Seen by the stylist all day, this is the crown-side half of the casing round a pouring head; it carries no load but hands and knocks, and is splashed with warm water. Below the centre of the bar from which the head hangs, it meets the other half on the middle plane, with screws coming from there at x = ±47, 35 mm down, and x = ±62, 60 mm down; an inner flange, 154 × 58 mm over both halves, has its underside 80 mm down, and an outlet piece of 162 × 65 mm begins 82.25 mm down. A top pad of 59 × 17 mm, with a 10 mm wide nose reaching 15 mm crownward, comes up through the top, its wider foot staying below, and a badge of 14.5 × 16 mm and 2.2 mm thick sits 54 mm down; 2,000 are needed a year.

The casing is split on the middle plane, so this half draws straight out of its mould toward the crown and the screws stay out of the stylist's sight. It is PC-ABS, which takes knocks and tapping screws, with a wall of about 2.2 mm.

The form tapers from about 163 mm at the bottom to a crowned top with an R2.5 edge. At the foot a thin ledge reaches in under the chamber's flange and keeps the shell from lifting. The top is cut out round the pad with 0.15 mm of play, so the shells trap the pad's wider foot.

Four bosses of 5.8 mm with 2.3 mm pilots take the screws. Their tips stand 0.8 mm past the joint and locate the other half. A groove 0.5 mm deep makes the joint a clean line. The badge lies in a recess of 17 × 19 mm, 2.2 mm deep and parallel to the sloping face, so it ends flush.

The part in FreeCAD (millimetres):

```python
"""Front shell."""

import math

import FreeCAD as App
import Part
from FreeCAD import Vector

RIB_DRAFT = 0.6  # on ribs, bosses and bores
HEAD_ROWS = [(-84, 82, 33), (-50, 70.5, 26), (-16, 58, 18)]  # height, half width, half depth
HEAD_FULL, HEAD_WALL, HEAD_EDGE_R = 3, 2.2, 2.5
CROWN_Z, CROWN_ALONG_R, CROWN_ACROSS_R = -19.5, 480, 70
SEAM_Z, LEDGE_T, LEDGE_OPENING = -82, 1.45, (73.5, 25.5)
SHELL_SCREWS = [(side * x, z) for x, z in ((47, -35), (62, -60)) for side in (-1, 1)]
SHELL_BOSS_D, SHELL_PILOT, SHELL_PILOT_DEPTHS, SHELL_SPIGOT = 5.8, 2.3, (15, 15, 17, 17), 0.8  # cored down to the wall
BADGE_Z, BADGE_FACE_Y, BADGE_TILT, BADGE_RECESS, BADGE_DEPTH = -54, -27, 12, (17, 19, 4.5), 2.2
PAD_SIZE = (59, 17, 6)
PAD_TOP = -15.5
PAD_BOTTOM = -26
PAD_PLAY = 0.15
LUG_W = 10
LUG_FRONT = -15
SEAM_GAP, SHADOW_DEPTH = 0.25, 0.5  # under the shells, and the depth of the line between them
FORWARD = Vector(0, -1, 0)


def tan(degrees):
    return math.tan(math.radians(degrees))


def drafted(place, tip_d, length):
    """A round boss with its tip at that place; it widens toward the front."""
    tip, root = tip_d / 2, tip_d / 2 + length * tan(RIB_DRAFT)
    return Part.makeCone(tip, root, length, place, FORWARD)


def cored(place, mouth_d, depth):
    """A moulded hole with its mouth at that place; it narrows toward the front."""
    mouth, floor = mouth_d / 2, mouth_d / 2 - depth * tan(RIB_DRAFT)
    return Part.makeCone(mouth, floor, depth, place, FORWARD)


def rounded_rectangle(width, depth, corner, z):
    x, y = width / 2 - corner, depth / 2 - corner
    centres = [(x, y), (-x, y), (-x, -y), (x, -y)]
    arcs = [Part.makeCircle(corner, Vector(cx, cy, z), Vector(0, 0, 1), 90 * k, 90 * (k + 1))
            for k, (cx, cy) in enumerate(centres)]
    edges = []
    for arc, following in zip(arcs, arcs[1:] + arcs[:1]):
        edges += [arc, Part.makeLine(arc.Vertexes[-1].Point, following.Vertexes[0].Point)]
    return Part.Wire(edges)


def spline(points, start, end):
    """A cubic spline through the points, one unit of parameter apart, with those end derivatives."""
    last = len(points) - 1
    poles = [points[0], points[0] + start / 3, *points[1:-1], points[-1] - end / 3, points[-1]]
    for _ in range(40):  # each sweep brings the inner poles closer
        for i in range(2, last + 1):
            before = 1 / 4 if i == 2 else 1 / 6
            after = 1 / 4 if i == last else 1 / 6
            poles[i] = (points[i - 1] - poles[i - 1] * before - poles[i + 1] * after) / (1 - before - after)
    return poles


def oval(z, half, front, rear, mid, fullness, lean=0):
    """A level section, widest at y = mid. fullness (front, rear): 2 is an ellipse, 3 is full. lean is the draft from that line."""
    edges = []
    for reach, power in zip((front - mid, rear - mid), fullness):
        inward = tan(lean) * abs(reach)
        turns = [k * math.pi / 400 for k in range(401)]
        rises = [math.sin(t) ** (2 / power) if 0 < k < 400 else 0 for k, t in enumerate(turns)]
        fine = [Vector((half - inward * r) * math.copysign(abs(math.cos(t)) ** (2 / power), math.cos(t)), mid + reach * r, z)
                for t, r in zip(turns, rises)]
        run = [0]
        for a, b in zip(fine, fine[1:]):
            run.append(run[-1] + (b - a).Length)
        points = [fine[0]]
        for k in range(1, 16):
            s = run[-1] * k / 16
            i = max(j for j, length in enumerate(run) if length <= s)
            points.append(fine[i] + (fine[i + 1] - fine[i]) * ((s - run[i]) / (run[i + 1] - run[i])))
        points.append(fine[-1])
        ways = [Vector(-inward, way * reach, 0).normalize() * (run[-1] / 16) for way in (1, -1)]
        poles = spline(points, *ways)
        if edges:  # the rear half runs back to the start
            poles.reverse()
        curve = Part.BSplineCurve()
        curve.buildFromPolesMultsKnots(poles, [4] + [1] * 15 + [4], list(range(17)), False, 3)
        edges.append(curve.toShape())
    return Part.Wire(edges)


def head_oval(z, half, depth, lean=1.5):
    return oval(z, half, -depth, depth, 0, (HEAD_FULL, HEAD_FULL), lean)


def head_body(inset):
    """The tapered, crowned head, less a wall of that thickness."""
    radius, reach = CROWN_ACROSS_R - inset, HEAD_ROWS[0][1] + 5
    end = radius - reach ** 2 / (2 * CROWN_ALONG_R)
    axis_z = CROWN_Z - CROWN_ACROSS_R
    left, right = Vector(-reach, 0, axis_z - end), Vector(reach, 0, axis_z - end)
    arc = Part.Arc(left, Vector(0, 0, axis_z - radius), right).toShape()
    sides = Part.makePolygon([right, Vector(reach, 0, axis_z), Vector(-reach, 0, axis_z), left])
    profile = Part.Face(Part.Wire([arc] + sides.Edges))
    crown = profile.revolve(Vector(0, 0, axis_z), Vector(1, 0, 0), 360)
    rows = [head_oval(z, half - inset * 1.06, depth - inset * 1.02) for z, half, depth in HEAD_ROWS]
    return Part.makeLoft(rows, True, False, False, 8).common(crown)


def over_seam(lift):
    """All that lies over the shell's lower edge, which rises to the front for draft."""
    z, run = SEAM_Z + lift, 50
    corners = [(run, z - run * tan(RIB_DRAFT)), (run, 0), (-run, 0), (-run, z + run * tan(RIB_DRAFT))]
    outline = Part.makePolygon([Vector(-100, y, height) for y, height in corners + corners[:1]])
    return Part.Face(outline).extrude(Vector(200, 0, 0))


def pad_window():
    """Room for the pad, with the round nose of its lug toward the crown."""
    (width, depth, corner), nose = PAD_SIZE, LUG_W / 2 + PAD_PLAY
    z, up = PAD_BOTTOM + 1, Vector(0, 0, PAD_TOP - PAD_BOTTOM)
    plate = Part.Face(rounded_rectangle(width + 2 * PAD_PLAY, depth + 2 * PAD_PLAY, corner + PAD_PLAY, z)).extrude(up)
    y, root = LUG_FRONT + LUG_W / 2, nose + 0.3
    sides = Part.makePolygon([Vector(-nose, y, z), Vector(-root, 0, z), Vector(root, 0, z), Vector(nose, y, z)])
    centre_y = y + nose * (nose - root) / y  # the nose is tangent to the lug's sides
    tip = Vector(0, centre_y - math.hypot(nose, y - centre_y), z)
    arc = Part.Arc(Vector(nose, y, z), tip, Vector(-nose, y, z)).toShape()
    lug = Part.Face(Part.Wire(sides.Edges + [arc])).extrude(up)
    return plate.fuse(lug).removeSplitter()


def ledge_opening():
    return Part.Face(head_oval(SEAM_Z - 3, *LEDGE_OPENING)).extrude(Vector(0, 0, 7))


def half_shell(inside):
    """The half of the head toward -Y, with those bosses inside it."""
    room = head_body(HEAD_WALL).common(over_seam(LEDGE_T)).cut(inside)
    width = 3 * HEAD_ROWS[0][1]
    shadow_line = Part.makeBox(width, 2 * SEAM_GAP, -2 * SEAM_Z, Vector(-width / 2, -SEAM_GAP, 2 * SEAM_Z))
    shadow_line = shadow_line.cut(head_body(SHADOW_DEPTH))
    shell = head_body(0).common(Part.makeBox(200, 50, 100, Vector(-100, -50, -100)))
    rim = max((e for e in shell.Edges if e.CenterOfMass.y < -1), key=lambda e: e.CenterOfMass.z)
    shell = shell.makeFillet(HEAD_EDGE_R, [rim])
    shell = shell.cut(shadow_line)
    shell = shell.common(over_seam(0))
    shell = shell.cut(room)
    return shell.cut(ledge_opening())


def shell_screw_places(y):
    return [Vector(x, y, z) for x, z in SHELL_SCREWS]


def badge_recess(margin, depth, taper):
    """A tapered recess with its floor parallel to the head's front at the badge, that deep under it."""
    width, height, corner = BADGE_RECESS
    length = 13
    sections = []
    for z, grow in ((0, margin), (length, margin - length * tan(taper))):
        sections.append(rounded_rectangle(width + 2 * grow, height + 2 * grow, corner + grow, z))
    recess = Part.makeLoft(sections, True, True)
    recess.Placement = App.Placement(Vector(0, BADGE_FACE_Y - 4, BADGE_Z), App.Rotation(Vector(1, 0, 0), -90))
    outside = Part.makeBox(60, 60, 30, Vector(-30, -30, -depth))
    outside.Placement = App.Placement(Vector(0, BADGE_FACE_Y, BADGE_Z), App.Rotation(Vector(1, 0, 0), 90 - BADGE_TILT))
    return recess.common(outside)


inside = [drafted(place, SHELL_BOSS_D, 32) for place in shell_screw_places(0)]
inside.append(badge_recess(HEAD_WALL, BADGE_DEPTH + HEAD_WALL - 0.2, 2))

shell = half_shell(inside)
# the bosses' tips locate the rear shell
spigots = [Part.makeCylinder(SHELL_BOSS_D / 2, SHELL_SPIGOT, place, FORWARD) for place in shell_screw_places(SHELL_SPIGOT)]
shell = shell.multiFuse(spigots).removeSplitter()
for place, depth in zip(shell_screw_places(SHELL_SPIGOT), SHELL_PILOT_DEPTHS):
    shell = shell.cut(cored(place, SHELL_PILOT, depth + SHELL_SPIGOT))
shell = shell.cut(badge_recess(0.2, BADGE_DEPTH, 2))
shell = shell.cut(pad_window())

result = shell
Part.show(result)
```
